- Long lid over a laser tube and its electronics.
- Datum: x back from the head's nose, y from centre, z from the chassis floor.
- Covers x 47.5 to 245. Outside 70 mm wide and 37 mm high, flush with the nose cap's rounded shoulders.
- Fixing: M3 screws from below at x 60, 100, 230; y ±28.
- Wires fill the width to y ±25. A module reaches y -29 between x 110 and 178.
- Heater at 70 °C, x 108 to 174, y 7, its top at z 33.8.
- Safety switch at x 52.5, y -16: needs a pressing face at z 34.5.
- Rear panel: a plug 57.2 mm wide, z 1.4 to 33.1, top corners R9.6, 3 mm deep. Its foam needs a 1.4 mm gap.
- Status window, 10 x 12.5 x 1 mm, bonded flush or lower at x 233.5, y 11.5.
- Must drop on from above.
- 200 a year; no costly tooling.

The section is the same from end to end and open below, so it suits a simple extrusion die: 197 mm a piece, about 40 m a year. The alloy is 6063, anodised after milling.

Sides are 5 mm and the roof 2.5 mm, which puts the roof's underside at z 34.5 for the switch. Inside corners of R11 follow the panel's plug at the 1.4 mm gap. Feet 10 mm wide and 6 mm high take the M3 threads and leave 50 mm between them for the wires.

Milling adds the rest. The feet are cut back at the rear for the panel and on the near side for the module. A pocket over the tube thins the roof to 1.5 mm and widens the gap above the heater from 0.7 to 1.7 mm. The window sits in a 1.5 mm rebate. Sixteen grooves on the far shoulder and four on the near one are 3 mm deep at the sides; the thinnest wall behind them is 1.3 mm.

CAD program (build123d, mm):

```python
"""Cover. Here x runs forward from the head's nose, so the brief's x 60 is -60."""

from build123d import *

HEAD_L = 245
HEAD_W = 70
HEAD_H = 44
ROUND, SIDE_LEDGE, TOP_LEDGE = 6, 0.5, 1
CREASE = ROUND + TOP_LEDGE
SIDE = HEAD_W / 2
FLAT = SIDE - SIDE_LEDGE - ROUND
CAP_L = 47.5
BEAM_Y = 7
COVER_H, WALL, ROOF, ROOF_R = HEAD_H - CREASE, 5, 2.5, 11  # inside
FOOT_Y, FOOT_H, FOOT_RELIEF, COVER_REAR = 25, 6, 9, 0.3 - HEAD_L
ROOF_RELIEF_SIZE, ROOF_LEFT = (130, 17), 1.5  # over the tube
GROOVE_W, GROOVE_PITCH, GROOVE_DEPTH, GROOVE_END = 5.8, 9.6, 3, 8.5
NEAR_START, FAR_START, GROOVE_KNEE, GROOVE_R = 20.5, 16.5, 4.5, 3
FAR_GROOVES = [-201.5 + k * GROOVE_PITCH for k in range(16)]
NEAR_GROOVES = FAR_GROOVES[2:6]
STATUS_AT, STATUS_SIZE, STATUS_R = (-233.5, 11.5), (10.5, 13), 1.3
STATUS_SINK = 1.5
STATUS_LEDGE = 1.2
CAP_R = 6.5
TUBE_X = -141
SUPPLY_X = -144
SUPPLY_Y = -20
SHIELD_L = 68
COVER_SCREWS = [(x, y) for x in (-230, -100, -60) for y in (-28, 28)]


def moved(places, dx, dy=0):
    return [(x + dx, y + dy, *r) for x, y, *r in places]


def both_sides(half):
    """Corners (x, y, radius) on the near side, and back along the far side."""
    return half + [(x, -y, *r) for x, y, *r in reversed(half)]


def oblong(x0, y0, x1, y1, r=0):
    return [(x0, y0, r), (x1, y0, r), (x1, y1, r), (x0, y1, r)]


def centred(size, r=0, grow=0):
    return oblong(-size[0] / 2 - grow, -size[1] / 2 - grow, size[0] / 2 + grow, size[1] / 2 + grow, r)


NOSE = [(-CREASE, -SIDE), (-CREASE, SIDE_LEDGE - SIDE), (-TOP_LEDGE, SIDE_LEDGE - SIDE, ROUND), (-TOP_LEDGE, -FLAT), (0, -FLAT)]
SHOULDER = [(-y, x, *r) for x, y, *r in both_sides(NOSE)]  # the same rounds along the top, in y and z
LEG = [(SIDE - WALL, COVER_H - ROOF, ROOF_R), (SIDE - WALL, FOOT_H, 0.4), (FOOT_Y, FOOT_H, 0.4), (FOOT_Y, 0), (SIDE, 0)]
COVER = LEG + moved(SHOULDER, 0, COVER_H) + [(-y, z, *r) for y, z, *r in reversed(LEG)]
GROOVE_Y = SIDE - GROOVE_DEPTH
GROOVE = [(GROOVE_Y, COVER_H - GROOVE_KNEE, GROOVE_R), (GROOVE_Y, GROOVE_END), (SIDE - SIDE_LEDGE, GROOVE_END),
          (SIDE - SIDE_LEDGE, 0), (SIDE, 0), (SIDE, COVER_H)]
STATUS_REBATE = moved(centred(STATUS_SIZE, STATUS_R), *STATUS_AT)
STATUS_HOLE = moved(centred(STATUS_SIZE, STATUS_R, -STATUS_LEDGE), *STATUS_AT)
FOOT_NOTCH = oblong(-HEAD_L - 10, WALL - SIDE, FOOT_RELIEF - HEAD_L, SIDE - WALL, 3.5)
FOOT_GAP = oblong(SUPPLY_X - SHIELD_L / 2 - 4, WALL - SIDE, SUPPLY_X + SHIELD_L / 2 + 4, SUPPLY_Y, 3.5)
ROOF_RELIEF = moved(centred(ROOF_RELIEF_SIZE, CAP_R), TUBE_X, BEAM_Y)


def profile(corners):
    """A face from its corners (u, v) or (u, v, radius)."""
    with BuildSketch(mode=Mode.PRIVATE) as sketch:
        Polygon(*[c[:2] for c in corners], align=None)
        for u, v, r in [c for c in corners if len(c) > 2 and c[2]]:
            fillet(sketch.vertices().sort_by_distance((u, v, 0))[0], r)
    return sketch.sketch


def prism(corners, plane, amount, mode=Mode.ADD):
    extrude(plane * profile(corners), amount, dir=plane.z_dir, mode=mode)


def holes(places, way, d, depth):
    """Flat-bottomed holes that start at the places and go that way."""
    with Locations(*[Plane(p, z_dir=way) for p in places]):
        Cylinder(d / 2, depth, align=STANDING, mode=Mode.SUBTRACT)


def at_z(places, z):
    return [(x, y, z) for x, y in places]


STANDING = (Align.CENTER, Align.CENTER, Align.MIN)
UP = (0, 0, 1)

with BuildPart() as part:
    prism(COVER, Plane.YZ.offset(COVER_REAR), -COVER_REAR - CAP_L)
    for places, start, turn in ((FAR_GROOVES, FAR_START, 0), (NEAR_GROOVES, NEAR_START, 180)):
        groove = extrude(Plane.YZ * profile([(start, COVER_H), *GROOVE]), GROOVE_W / 2, both=True, mode=Mode.PRIVATE)
        with Locations(*[Location((x, 0, 0), turn) for x in places]):
            add(groove, mode=Mode.SUBTRACT)
    prism(STATUS_REBATE, Plane.XY.offset(COVER_H), -STATUS_SINK, Mode.SUBTRACT)
    prism(STATUS_HOLE, Plane.XY.offset(COVER_H), -ROOF, Mode.SUBTRACT)
    prism(FOOT_NOTCH, Plane.XY, FOOT_H + 1, Mode.SUBTRACT)  # clears the rear panel
    prism(FOOT_GAP, Plane.XY, FOOT_H + 1, Mode.SUBTRACT)  # clears the high-voltage module
    prism(ROOF_RELIEF, Plane.XY, COVER_H - ROOF_LEFT, Mode.SUBTRACT)
    holes(at_z(COVER_SCREWS, 0), UP, 3, FOOT_H)

result = part.part
```
